Design the bottom panel of a small indoor robot, 2,000 a year, closing a box 140 mm wide between two bumpers whose edges lie 76.2 mm either side of the panel's centre; all positions are from that centre, x along the robot. M3 screws come up from below into the side frames at x ±52.5, y ±64, a driver board stands on 4.2 mm steel posts at (-52, -23), (-1, -23) and (-1, 23), and a 0.18 kg battery is held between two more such posts at (11, 18.5) and (61.8, -24.6), pushing sideways with up to 52 N when the robot hits a wall. Users want free M3 holes at (-52, 23) and (11, -9.4), and apart from the body screws' heads nothing may stand below the panel, as ground clearance is short.

The panel carries little: 2 N of battery at mid-span gives 64 N mm, about 1 MPa in a 1.5 mm sheet. The sheet is there to hold the posts, so I use 1.5 mm 5052-H32 and press self-clinching posts into five 4.2 mm holes. They finish flush below, which keeps the ground clearance. The 52 N sideways push on a battery post is the hard case for a pressed joint in this sheet, and needs a test.

The outline is 152 x 140 mm with R2 corners, which leaves a 0.2 mm seam at each bumper. The four body screws get 3.4 mm holes, so the frame can be squared before tightening. The two user holes are 3.2 mm.

There are no bends. The blank is laser-cut, deburred and anodised, and the steel posts go in afterwards, because the anodising bath would attack them.

CAD program (CadQuery, mm):

```python
"""Floor."""

import cadquery as cq

BOX_W = 140
SHEET = 1.5
M3_CLEAR = 3.4
SPARE_D = 3.2
PANEL_SCREW_X = 52.5
SCREW_Y = 64
STANDOFF_D = 4.2
PANEL_L, CORNER_R = 152, 2
FLOOR_PATTERN_X, FLOOR_PITCH = -26.5, (51, 46)  # carries the driver board
BATTERY_POSTS, FLOOR_SPARE = [(11, 18.5), (61.8, -24.6)], (11, -9.4)  # the battery stands between these two holes
BOARD_HOLES = [(end * FLOOR_PITCH[0] / 2, side * FLOOR_PITCH[1] / 2) for end, side in ((-1, -1), (1, -1), (1, 1))]
SIDES = (-1, 1)
BOARD_POSTS = [(FLOOR_PATTERN_X + u, v) for u, v in BOARD_HOLES]
FLOOR_HOLES = [(FLOOR_PATTERN_X - FLOOR_PITCH[0] / 2, FLOOR_PITCH[1] / 2), FLOOR_SPARE]
PANEL_SCREWS = [(end * PANEL_SCREW_X, side * SCREW_Y) for end in SIDES for side in SIDES]

floor = cq.Workplane("XY").rect(PANEL_L, BOX_W).extrude(SHEET).edges("|Z").fillet(CORNER_R)

# Five holes are opened for standoffs, whose bores leave them 3 across
for places, diameter in ((FLOOR_HOLES, SPARE_D), (BOARD_POSTS + BATTERY_POSTS, STANDOFF_D), (PANEL_SCREWS, M3_CLEAR)):
    holes = cq.Workplane("XY").pushPoints(places).circle(diameter / 2).extrude(SHEET)
    floor = floor.cut(holes)

result = floor
```
